A spring inside a robot's upper arm helps to lift it. Its rod pulls on this crank, which stays still while the arm turns round it. Datum: the shoulder axis, with z = 0 at the rod's mid-plane.

- Rod: a needle bearing for a 25 mm pin, 20 mm wide, centred 35 mm from the axis; eye Ø42. A washer and M10 × 16 screw keep it on.
- Pull up to 10.3 kN; torque about the axis up to 280 Nm.
- The arm turns on two needle bearings without inner rings, Ø48, at z = -93 to -71 and -50 to -28.
- A hollow shaft, Ø30, comes from -z and holds the crank by a hexagon, 24.9 mm across flats, at z = -41 to -11, without play. Its Ø22 nose passes on beside the rod.
- Twelve M8 screws on a 100 mm circle behind the crank turn with the arm; a driver must reach them.
- 400 a year.

Needles run directly on pin and journal, so both must be hard and ground. Case-hardening 16MnCr5 gives that over a tough core. Journal, web and pin are one piece, with no joint to work loose. It is turned, then the web and pin are milled and the hexagon is broached.

The rod pulls 11 mm from the web's face: 10.3 kN × 11 mm = 113 Nm, or about 75 MPa in the drilled 25 mm pin. The Ø48 journal sees about 43 MPa at the nearer bearing. The pin is 22 mm long, which leaves the rod 1 mm on each side. In a sharp corner at the web, a hardened pin under a changing load can crack, so the pin runs into the web with a radius of 0.8 mm, which stays within the 1 mm gap.

The web is 15 mm thick. A full disc would hide the M8 screws, so it is cut down to a cheek with a 30 mm radius round the axis and 16 mm round the pin. Leaning the arm brings the remaining screws into view.

The hexagon is 25 mm across flats, which leaves 0.1 mm of play. The M6 set screw through the cheek takes that up only under a small torque: it presses with about 6 kN, and half a flat gives it a lever of 7.2 mm, so it holds 43 Nm of the 280 Nm. Beyond that the hexagon would rock by 0.4° either way as the arm leans to one side and the other. So the shaft is also bonded into the hexagon with a retaining compound that fills 0.1 mm, while the screw holds it. This is done on the bench, and from then on crank and shaft go in and come out together. Over 2,600 mm² at 12.5 mm from the axis, 280 Nm asks about 9 MPa of the bond, roughly a third of what such a compound bears.

The part in OpenSCAD (millimetres):

```openscad
// Crank. Journal, web and pin are one piece; the needles run on its hardened and ground faces.

$fn = 192;
eps = 0.01;

J2_FACE = 178;
ARM_OFFSET = 282;
LEAD_IN = 0.5;
DRILL_POINT = 140;
LINK_PILOT = 3;
LINK_T = 14;  // the arm's flange, on which the sleeve with the two Ø48 bearings lies

THROW = 35;
ROD_T = 20;
PIN_D = 25;
PIN_ROOT_R = 0.8;  // where the pin meets the web; it stays within the rod's 1 mm gap
KEEPER_SCREW = 10;
KEEPER_PITCH = 1.5;
KEEPER_TAP = 17;  // The tap goes two pitches past the screw's tip.
WEB_FRONT = -ROD_T / 2 - 1;
WEB_BACK = -26;
PIN_END = ROD_T / 2 + 1;
CHEEK_D = 60;  // the web is cut down to these, round the axis and round the pin, so that a driver reaches the M8 screws behind it
CHEEK_TIP_D = 32;
JOURNAL_D = 48;
JOURNAL_ROOT_R = 1.5;
JOURNAL_CHAMFER = 1;
SLEEVE_FOOT = J2_FACE - ARM_OFFSET + LINK_T;
SHAFT_D = 30;
HEX_AF = 25;  // 0.1 over the shaft's, which is bonded in with retaining compound
HEX_L = 30;
SET_SCREW = 6;

start = SLEEVE_FOOT - LINK_PILOT;
pocket = WEB_FRONT - HEX_L;

function arc(r, centre, from, to, n = 24) =
    [for (k = [0:n]) let (a = from + (to - from) * k / n) centre + r * [cos(a), sin(a)]];

// A blind tapped hole, down from z = 0; the thread stands at its major diameter.
module tapped_blind(thread, pitch, depth) {
    d = thread - pitch;
    end = -depth - 3 * pitch;
    rotate_extrude()
        polygon([
            [0, 0.5], [thread / 2, 0.5], [thread / 2, -depth], [d / 2, -depth],
            [d / 2, end], [0, end - d / 2 / tan(DRILL_POINT / 2)]
        ]);
}

module cheek_outline() {
    hull() {
        circle(d = CHEEK_D);
        translate([0, THROW]) circle(d = CHEEK_TIP_D);
    }
}

module journal() {
    r = JOURNAL_D / 2;
    rotate_extrude()
        polygon(concat(
            [[0, start], [r - JOURNAL_CHAMFER, start], [r, start + JOURNAL_CHAMFER]],
            arc(JOURNAL_ROOT_R, [r + JOURNAL_ROOT_R, WEB_BACK - JOURNAL_ROOT_R], 180, 90),
            [[r + JOURNAL_ROOT_R, WEB_BACK + 1], [0, WEB_BACK + 1]]
        ));
}

module web() {
    translate([0, 0, WEB_BACK])
        linear_extrude(WEB_FRONT - WEB_BACK) cheek_outline();
}

module pin() {
    r = PIN_D / 2;
    translate([0, THROW, 0])
        rotate_extrude()
            polygon(concat(
                [[0, WEB_FRONT - 1], [r + PIN_ROOT_R, WEB_FRONT - 1]],
                arc(PIN_ROOT_R, [r + PIN_ROOT_R, WEB_FRONT + PIN_ROOT_R], 270, 180),
                [[r, PIN_END - LEAD_IN], [r - LEAD_IN, PIN_END], [0, PIN_END]]
            ));
}

module shaft_bore() {
    d = SHAFT_D + 1;
    translate([0, 0, start - eps])
        cylinder(d = d, h = pocket - start + eps);
    translate([0, 0, start - eps])
        cylinder(r1 = d / 2 + JOURNAL_CHAMFER + eps, r2 = d / 2, h = JOURNAL_CHAMFER + eps);
    translate([0, 0, pocket - 1])
        cylinder(r = HEX_AF / 2 / cos(30), h = HEX_L + 2, $fn = 6);
}

module set_screw_hole() {
    depth = (CHEEK_D - HEX_AF) / 2 + 0.5;
    translate([0, -CHEEK_D / 2 - 0.5, (WEB_FRONT + WEB_BACK) / 2])
        rotate([-90, 0, 0])
            cylinder(d = SET_SCREW, h = depth + 1);
}

module crank() {
    difference() {
        union() {
            journal();
            web();
            pin();
        }
        shaft_bore();
        translate([0, THROW, PIN_END])
            tapped_blind(KEEPER_SCREW, KEEPER_PITCH, KEEPER_TAP);
        set_screw_hole();
    }
}

crank();
```
